Design the floor on which the flight battery of a model airplane is strapped.

- It spans between two bulkheads whose facing sides are 162 mm apart. Datum: the front one's rear face, and the centre line.
- Each bulkhead is 2 mm thick and has two slots, 7.3 × 2.3 mm, 9 mm each side of the centre.
- Foam beds carry its edges over the front 40 mm only; the room there is 35 mm wide at the front and 39 from 30 mm on.
- Battery: 35 mm wide, 105 long, 225 g, starting at 8 mm, on a pad 3 mm thick and 30 wide, which lies from 40 to 105 mm.
- A strap, 20 mm wide and 1.5 thick, goes round battery and tray at 65 mm. It must not wander.
- Cooling air enters through the belly below, from 8 to 46 mm, and must reach the bay above.
- Landing shock: 10 g, so 22 N from the battery.
- 1,500 a year, as light as is sensible.

A flat, light piece with tabs suits 2 mm birch plywood, cut by laser. The slots are 2.3 mm high, so that sheet fits them with 0.3 mm of play.

The tray is 39 mm wide and narrows to 35 in front, as its beds do. Two tabs at each end, 7 mm wide, pass through the bulkheads.

Suppose the foam gave no support. Then 22 N from the battery, which reach it through the pad, would bend it with about 700 N·mm. At the strap the tray is 35 mm wide, a section modulus of 35 × 2² / 6 = 23 mm³, so the stress would be 30 MPa. Birch plywood bears that along the grain of its outer plies, which must therefore run from bulkhead to bulkhead. Across it, three-ply sheet is good for only about 10 MPa.

At the strap each edge is cut back by 2 mm over a length of 22. The strap lies in this notch, close against the battery's flanks, and can't slide along.

Two long holes, 30 × 14 mm, save weight. The front one is above the air inlet and under the battery, where the pad leaves 3 mm of height for the air. Two thirds of the rear one lie behind the battery and open into the bay above.

The part in CadQuery (millimetres):

```python
"""Battery tray.

x = 0 is the centre line and z = 0 the tray's underside. y is minus the station, which counts aft;
the front bulkhead's rear face, the datum of the brief, is at station 110.
"""

import cadquery as cq

PLY = 2
FRONT_S = 108
MIDDLE_S = 272
TRAY_HALF = 19.5
TRAY_TABS = 9
TAB_W = 7
BATTERY = (35, 105, 33)
STRAP_S = 175
STRAP_W = 20


def plan(points):
    """An outline seen from above, through (x, station)."""
    return cq.Workplane("XY").polyline([(x, -station) for x, station in points]).close()


def both_sides(points):
    return [*points, *((-x, y) for x, y in reversed(points))]


inner, outer, waist = TRAY_TABS - TAB_W / 2, TRAY_TABS + TAB_W / 2, BATTERY[0] / 2
front, rear, strap = FRONT_S + PLY, MIDDLE_S, (STRAP_S - STRAP_W / 2 - 1, STRAP_S + STRAP_W / 2 + 1)
side = [(inner, front), (inner, FRONT_S), (outer, FRONT_S), (outer, front), (waist, front), (TRAY_HALF, front + 30), (TRAY_HALF, strap[0]), (waist, strap[0]),
        (waist, strap[1]), (TRAY_HALF, strap[1]), (TRAY_HALF, rear), (outer, rear), (outer, rear + PLY), (inner, rear + PLY), (inner, rear)]

result = (
    plan(both_sides(side))
    .pushPoints([(0, -135), (0, -228)])  # they lighten it and pass the cooling air
    .slot2D(30, 14, 90)
    .extrude(PLY)
)
```
